- Carries one side of a crawler's roof track on two springs and lets the track rock.
- Datum: the centre of the track's cable port; y along the track, z up.
- Track pivot: a 16 mm trunnion in a bush 18 mm outside, 20 mm long, at y = 25, z = 0. At y = −25 a 13 mm screw head must stop the rocking near 2.8° each way.
- The port's plug, 15 mm across, passes outward at y = 0. Its socket, on a 20 mm square flange with 3 mm corners, goes in the same way once the track is in place.
- Springs: 20 mm outside, at y = ±60, upper ends at z = 10. Each surrounds a 10 mm guide rod that ends at z = 14 and has an M5 thread in its top.
- Beam below: its top is at z = −37 unloaded. The float must stop after 16 mm.
- Load: 0.75 kN down and 0.5 kN lengthwise at the trunnion.
- The pipe wall passes at z = 40.
- The same piece, turned round, serves the other side. 12 a year.

One piece must serve both sides, so it is symmetrical end to end and both pivot holes are bored 18 mm. One takes the bush. In the other, the 13 mm screw head has 2.5 mm of room at 50 mm from the pivot, which stops the rocking at 2.9°.

The holes sit in two legs that reach down to z = −21. They meet the beam after exactly 16 mm, so the legs are the float stop too. The plug and its socket's flange pass between them, in a gap about 25 mm wide.

Over that gap the bridge is only 6.5 mm thick. The rods, each in a long bush in the beam, keep the bracket level, so each spring takes 375 N and each rod half of 0.75 kN x 25 mm, which is 9.4 N m. The downward load then bends the bridge with 375 N x 64 mm − 9.4 N m = 14.6 N m. Half the lengthwise load crosses to the far rod at the trunnion's height, and adds 250 N x 14.75 mm = 3.7 N m. With its top edge chamfered the bridge has 172 mm³, and 18.3 N m / 172 mm³ gives about 106 MPa. 7075 carries that easily.

The 12 mm end arms have 21 mm spring pockets, sockets for the rods, and countersunk M5 holes from above. Milling from block suits 12 a year.

The part in CadQuery (millimetres):

```python
"""Bracket."""

import cadquery as cq

BOTH = (1, -1)

CLEARANCE = {2: 2.4, 2.5: 2.9, 3: 3.4, 4: 4.5, 5: 5.5, 6: 6.6, 8: 9}
SOCKET_HEAD = 2.24
LEAD_IN = 0.5
BIG_PIN_D = 16
TRACK_PORT_Y = 95
PITCH_STOP_Y = 70
TRUNNION_Y = 120
BRACKET_SCREW_Y = (PITCH_STOP_Y, TRUNNION_Y)
BRACKET_W = 26
BRACKET_L = 150
BRACKET_Z = (6, 18)
BRACKET_LOW = -21
SPRING_Y = 60
SPRING_D = 20
SPRING_SEAT = 4
GUIDE_D = 10
GUIDE_SOCKET = 4


def make_bracket():
    """Rides on two springs. The upper track rocks on a trunnion in its front hole, 25 mm from the guides' middle, so they take up to 19 N m; the rear hole is the stop."""
    (under, top), half, end = BRACKET_Z, BRACKET_W / 2, BRACKET_L / 2
    right = [(12, 11.5), (13, BRACKET_LOW), (38, BRACKET_LOW), (42, under), (end, under), (end, top)]
    left = [(-y, z) for y, z in reversed(right)]
    bracket = (
        cq.Workplane("YZ")
        .polyline(right + left)
        .close()
        .extrude(half, both=True)
        .edges("|X and <Z")
        .fillet(3)
        .edges("|X")
        .edges(cq.selectors.BoxSelector((-1, -13, 11), (1, 13, 12)))
        .fillet(8)
        .edges("|X")
        .edges(cq.selectors.BoxSelector((-1, -43, under - 0.5), (1, 43, under + 0.5)))
        .fillet(5)
        .edges(">X and >Z")
        .chamfer(3)
    )

    guides = [(0, s * SPRING_Y) for s in BOTH]
    bracket = (
        bracket.copyWorkplane(cq.Workplane(cq.Plane((0, 0, under), (1, 0, 0), (0, 0, -1))))
        .pushPoints(guides)
        .cboreHole(GUIDE_D, SPRING_D + 1, SPRING_SEAT, depth=SPRING_SEAT + GUIDE_SOCKET)
        .copyWorkplane(cq.Workplane("XY", origin=(0, 0, top)))
        .pushPoints(guides)
        .cskHole(CLEARANCE[5], SOCKET_HEAD * 5, 90)
    )

    bore = BIG_PIN_D + 2
    return (
        bracket.copyWorkplane(cq.Workplane("YZ", origin=(half, 0, 0)))
        .pushPoints([(y - TRACK_PORT_Y, 0) for y in BRACKET_SCREW_Y])
        .cskHole(bore, bore + 2 * LEAD_IN, 90)
    )


result = make_bracket()
```
